- Brings the light of three indicator lamps on a circuit board to the outside of a robot's tail.
- Datum: the board's edge, where the lamps shine outward, 7.2 mm apart in a row.
- Wall: 2.8 mm thick and curved. Its outer face lies about 9, 8 and 6.5 mm from the board's edge, at the shallow side of the three holes.
- Holes: 3.5 mm, one opposite each lamp, straight through the wall. Their axes lie 1.6 mm above the upper face of the board, which is 1.6 mm thick.
- It goes in from inside, before the board, and must stay put by itself until the board follows.
- A finger may press on the lights from outside.
- Indoors; the colours must be told apart across a room.
- 20,000 a year.

Three loose rods would mean three small pieces to place by hand. Joined by a bar 1.5 mm thick, they go in as one. The bar can pass a little light from one lamp to the next; samples must show whether that disturbs.

The piece is moulded in translucent grey polycarbonate. A polished flat plate forms the face that the light enters, which stands 0.4 mm off the board's edge. The rods lie in the other half of the mould, slightly tapered.

The wall curves away, so each rod has its own length and ends about 0.4 mm inside the outer face at the shallow side of its hole. There it is safe from scratches.

Each rod is 3.1 mm at its tip, loose in its hole. Three small crush ribs stand 0.1 mm into the wall of the hole and hold the guide until the board is in. Behind the wall each rod steps out to a 4.2 mm collar; the one where the wall lies nearest sets the depth. Pressed from outside, the guide meets the board's edge after 0.4 mm.

CAD program (build123d, mm):

```python
"""Light guide, drawn at its place in the robot: y points out through the tail, z up, and the board's edge lies at y = 112.2."""

import functools
import math
from build123d import *

SEAM, TOP, NOSE, TAIL = 56, 150, 78, 122.5
PEAK, CREST_FULL = 31, (1.85, 2.5)  # y of the dome's top; how full its crest is ahead of it and behind (2: an ellipse)
FENDER_FRONT, FENDER_REAR, FENDER_HIGH, FENDER_FULL = 67.5, 62.5, 59, 2.1
DOME_HALF = (61, 80, 86)  # this and the next three: in front, on top, behind
DOME_FULL = (1.95, 2.25, 2.4)
BLEND = (19, 12, 5)  # legs of the blend from dome to fender
FLARE = (0.06, 0, -0.15)  # slope of the fender along the axle
SIDE, SIDE_CROWN, SIDE_LEAN, SIDE_EDGE, SIDE_END = 96, 0.1, 0.06, 4.5, 43
SKIN_DRAFT = 0.03
WALL = 2.8
CRUSH, CRUSH_D = 0.1, 1  # crush ribs: how far each stands into its mate, and its width
AXLE = 50
PORT_Z = 67.6
PORT_BACK = 117.1
LIGHTS_X, LIGHT_D = [-9.5 - 7.2 * k for k in range(3)], 3.5
GUIDE_Y = 112.6


def tan(degrees):
    return math.tan(math.radians(degrees))


def polar(r, degrees):
    return r * math.cos(math.radians(degrees)), r * math.sin(math.radians(degrees))


def across(y):
    """The plane square to y at y, with x to the right and z up."""
    return Plane.XZ.offset(-y)


def peg(tip, root, d, draft=0.8):
    """A round boss or core pin, d across at its tip, that widens toward its root."""
    way = Vector(root) - Vector(tip)
    plane = Plane(tip, z_dir=way)
    return Solid.make_cone(d / 2, d / 2 + way.length * tan(draft), way.length, plane) if draft else Solid.make_cylinder(d / 2, way.length, plane)


def post(x, y, tip, root, d, draft=0.8):
    return peg((x, y, tip), (x, y, root), d, draft)


def crush_rib(x, y, tip, root):
    """A small round rib along a fit, pointed at the end that meets its mate first."""
    lead_in = tip + math.copysign(1.2, root - tip)
    return post(x, y, tip, lead_in, CRUSH_D / 2, math.degrees(math.atan(CRUSH_D / 4.8))) + post(x, y, lead_in, root, CRUSH_D, 0)


def meets(body, point, way):
    """The last point of a body along a line."""
    return max((p for p, _ in body.find_intersection_points(Axis(point, way))), key=Vector(way).dot)


def solve(outside, low, high):
    for _ in range(40):
        mid = (low + high) / 2
        low, high = (low, mid) if outside(mid) else (mid, high)
    return mid


def reach(turn, front, rear, high, peak, full):
    """The radius of a side outline, at an angle about the seam's middle: 0 ahead, pi behind."""

    def outside(r):
        y, z = -r * math.cos(turn) - peak, r * math.sin(turn)
        y *= 1 + SKIN_DRAFT * z / max(abs(y), 40)
        n = full[y > 0]
        return abs(y / (rear - peak if y > 0 else front + peak)) ** n + abs(z / high) ** n > 1

    return solve(outside, 20, 200)


def round_axle(turn, sizes):
    front, top, rear = sizes
    u = -math.cos(turn)
    return top + (rear - front) / 2 * u + ((front + rear) / 2 - top) * u * u


def section(turn, inset, sunk=0):
    """Spline poles (x, radius) of the upper skin's section at that angle: dome, blend, fender, edge, side."""
    crest = reach(turn, NOSE - inset, TAIL - inset, TOP - SEAM - inset + sunk, PEAK, CREST_FULL)
    barrel = reach(turn, FENDER_FRONT - inset, FENDER_REAR - inset, FENDER_HIGH - inset + sunk, 0, (FENDER_FULL, FENDER_FULL))
    half, n, blend, flare = (round_axle(turn, sizes) for sizes in (DOME_HALF, DOME_FULL, BLEND, FLARE))
    half -= inset * round_axle(turn, (0.8, 1, 1.1))
    dome = lambda x: crest * max(1 - (x / half) ** n, 0) ** (1 / n)
    fender = lambda x: barrel + flare * (x - 90)
    side = lambda r: SIDE - inset - SIDE_CROWN * (r - AXLE) - SIDE_LEAN * r * math.sin(turn)
    crease = solve(lambda x: dome(x) < fender(x), 0, half)
    leave = solve(lambda x: math.hypot(x - crease, dome(x) - fender(crease)) < blend, 0, crease)
    slope = (dome(leave + 0.01) - dome(leave - 0.01)) / 0.02
    knee = (fender(0) - dome(leave) + slope * leave) / (slope - flare)
    corner, edge = side(fender(side(barrel))), SIDE_EDGE - 0.7 * inset
    land, rim = crease + blend, fender(corner)
    poles = [(x, dome(x)) for x in (leave * math.sin(0.15 * k) / math.sin(1.2) for k in range(9))]
    poles += [((leave + 2 * knee) / 3, (dome(leave) + 2 * fender(knee)) / 3)]
    poles += [(x, fender(x)) for x in ((land + 2 * knee) / 3, land, (land + corner - edge) / 2, corner - edge)]
    poles += [(corner - edge / 5, rim - edge / 12)]
    poles += [(side(r), r) for r in (rim - edge, (rim - edge + SIDE_END) / 2, SIDE_END)]
    return [(-x, r) for x, r in poles[:0:-1]] + poles


def spline(poles, closed=False):
    if closed:
        return Edge.make_bspline(poles, list(range(len(poles) + 1)), 3, periodic=True)
    return Edge.make_bspline(poles, [0] * 3 + list(range(len(poles) - 2)) + [len(poles) - 3] * 3, 3)


@functools.cache
def dome_body(inset=0):
    """All above the seam, lofted round the axle; with inset, the same that far inside the skin."""
    sunk = 0.4 * inset
    turns = [math.pi * k / 24 for k in range(25)]
    skin = Shell.make_loft([Wire(spline([(x, -r * math.cos(a), SEAM - sunk + r * math.sin(a)) for x, r in section(a, inset, sunk)])) for a in turns]).face()
    left, *seams, right = skin.edges().sort_by(Axis.X)
    chords = [Edge.make_line(e @ 0, e @ 1) for e in (left, right)]
    return Solid(Shell([skin, Face(Wire([left, chords[0]])), Face(Wire([right, chords[1]])), Face(Wire(seams + chords))]))


@functools.cache
def make_light_guide():
    """Three rods on a bar, held in their holes by crush ribs; a collar on each stops behind the wall."""
    with BuildPart() as guide:
        with BuildSketch(across(GUIDE_Y)):
            with Locations((LIGHTS_X[1], PORT_Z - 0.4)):
                RectangleRounded(LIGHTS_X[0] - LIGHTS_X[2] + 5, 5.8, 1.5)
        extrude(amount=-1.5)
        for x in LIGHTS_X:
            inner, outer = (meets(dome_body(inset), (x - 2.2, 0, PORT_Z + 1), (0, 1, 0)).Y for inset in (WALL, 0))
            collar = min(inner, PORT_BACK) - 0.1
            add([peg((x, outer - 0.4, PORT_Z), (x, GUIDE_Y + 1, PORT_Z), LIGHT_D - 0.4), peg((x, collar, PORT_Z), (x, GUIDE_Y + 1, PORT_Z), LIGHT_D + 0.7)])
            ribs = [crush_rib(*polar(LIGHT_D / 2 + CRUSH - CRUSH_D / 2, angle), outer - 0.6, collar - 0.5) for angle in (90, 210, 330)]
            add([each.moved(Location((x, 0, PORT_Z), (-90, 0, 0))) for each in ribs])
    return guide.part


result = make_light_guide()
```
